Valve, terminals and tubes on the front of a lifting slide need a cover that a fitter can take off quickly.

They sit on an aluminium plate 102 wide, 10 thick and 188 high. Datum: its front face and bottom edge. The valve stands 45 ahead of that face and the tubes reach 52. Below, a foot plate as wide as the slide has its top at height 0 and its front 55 ahead. On top comes a lid 1.5 thick and 101.4 wide, which reaches 53.5 ahead; only its upright tab for the cable chain, 24 wide, stands at 56.5. In each side of the plate are M3 threads at heights 22 and 100, 5 behind the front face. The fixed column's side sheets begin 25 behind the front face, in line with your sides, and the slide runs up and down past them.

The lift carries this part, so keep it light. Indoors, in the operator's view; 120 a year.

Foot plate and lid already close bottom and top, so a U of sheet finishes the box: front and two sides, folded from 1 mm DC01 and powder coated. It weighs 0.37 kg.

Inside it is 102 wide, the same as the plate, and the sides spring on without a gap. The front's inner face is 56.5 ahead of the plate. That meets the lid's tab, leaves a slot of 3 mm along the rest of the lid's front edge, and 4.5 mm before the tubes. The height of 189.5 covers the plate and the lid's edge.

The sides run 5 mm past the plate's rear. That hides its edge and still leaves 10 mm to the column's side sheets as they pass.

Four M3 screws from the sides hold it. With these out it comes off forward, and lid, cable chain and wiring stay where they are.

The model, in CadQuery:

```python
"""Head cover. Origin: the middle of its outer front face, 28 below its bottom edge; +Y runs back to the plate, whose front face is at 57.5."""

import cadquery as cq

CLEAR = {3: 3.4, 4: 4.5, 5: 5.5, 6: 6.6, 8: 9}
SKIN = 1.5
COLUMN_HALF = 51
SLIDE_Y, SLIDE_Z, HEAD_FRONT = -92, (28, 216), -159.5
HEAD_COVER_Z = (50, 128)


def fold(width, depth, height, t):
    """Bent sheet, open to the back; the inside radius is one thickness."""
    outer = (
        cq.Workplane("XY")
        .box(width, depth, height, centered=(True, False, False))
        .edges("|Z and <Y")
        .fillet(2 * t)
    )
    inner = (
        cq.Workplane("XY")
        .box(width - 2 * t, depth, height, centered=(True, False, False))
        .edges("|Z and <Y")
        .fillet(t)
        .translate((0, t, 0))
    )
    return outer.cut(inner)


def make_head_cover():
    side, rear = COLUMN_HALF + 1, SLIDE_Y + 5 - HEAD_FRONT
    cover = fold(2 * side, rear, SLIDE_Z[1] + SKIN - SLIDE_Z[0], 1).translate((0, 0, SLIDE_Z[0]))
    holes = (
        cq.Workplane("YZ")
        .pushPoints([(SLIDE_Y - 5 - HEAD_FRONT, z) for z in HEAD_COVER_Z])
        .circle(CLEAR[3] / 2)
        .extrude(side, both=True)
    )
    return cover.cut(holes)


result = make_head_cover()
```
